Under each hoist of a cleanroom crane hangs a dust tray. Four of these parts hang it from the sheet cover above.

- Clear distance from the cover's underside to the tray's floor: 225 mm. Both sheets are 2 mm thick.
- Each sheet has a 6.6 mm hole on the part's axis.
- The tray with its chain bucket and chain weighs about 15 kg; allow 100 N for each part.
- The tray comes off from below for service while the cover stays on, and the part should then stay with the cover.
- The place is closed in, but wiped out at service. No loose paint or rust.
- 96 a year.

The length is the gap itself, 225 mm, so the post also spaces the two sheets and the screws can be tightened hard without bending them.

Round stainless bar, 16 mm across, is faced to length and tapped M6 at both ends. Nothing else is machined, which keeps 96 a year cheap. Separate threads let the lower screw come out while the upper one still holds the post to the cover.

A load of 100 N on an M6 thread is only 5 MPa, so strength doesn't set the diameter. The 16 mm leave a 5 mm ring round each thread, a firm seat against 2 mm sheet with its 6.6 mm hole. The threads are 16 mm deep, so screw length isn't critical.

304 needs no coating that could flake off into the tray.

The model, in build123d:

```python
"""Tray post. Hangs the tray from the cover"""

from build123d import *

PITCH = {3: 0.5, 4: 0.7, 5: 0.8, 6: 1, 8: 1.25, 10: 1.5, 12: 1.75, 16: 2, 20: 2.5}  # ISO metric coarse
HOIST_Z = 3092
CASE_TOP = 105
TRAY_Z = 2970
SHEET = 2
LID_Z = HOIST_Z + CASE_TOP + SHEET
POST_D = 16
POST_THREAD = 16
LOW = (Align.CENTER, Align.CENTER, Align.MIN)
HIGH = (Align.CENTER, Align.CENTER, Align.MAX)


def top(z):
    return Plane.XY.offset(z)


def under(z):
    """A face that looks down, with x as it is seen from above, and y the other way round."""
    return Plane((0, 0, z), x_dir=(1, 0, 0), z_dir=(0, 0, -1))


def holes(face, spots, d, depth):
    """Flat-bottomed holes into a face."""
    flip = -1 if face.z_dir.Z < -0.5 else 1
    with Locations(face), Locations(*[(x, flip * y) for x, y in spots]):
        Cylinder(d / 2, depth, align=HIGH, mode=Mode.SUBTRACT)


def tapped(face, spots, d, depth, pitch=None):
    """Blind threads, each with its core hole three pitches deeper."""
    pitch = pitch or PITCH[d]
    holes(face, spots, d, depth)
    holes(face, spots, core_drill(d, pitch), depth + 3 * pitch)


def core_drill(d, pitch):
    return round(d - pitch + 0.01, 1) if d != 12 or pitch != 1.75 else 10.2


def rod(d, z0, z1, spots=((0, 0),), mode=Mode.ADD):
    with Locations(*[(x, y, z0) for x, y in spots]):
        Cylinder(d / 2, z1 - z0, align=LOW, mode=mode)


COVER_H = LID_Z - TRAY_Z
POST_L = COVER_H - 2 * SHEET

with BuildPart() as p:
    rod(POST_D, 0, POST_L)
    tapped(top(POST_L), [(0, 0)], 6, POST_THREAD)
    tapped(under(0), [(0, 0)], 6, POST_THREAD)

result = p.part
```
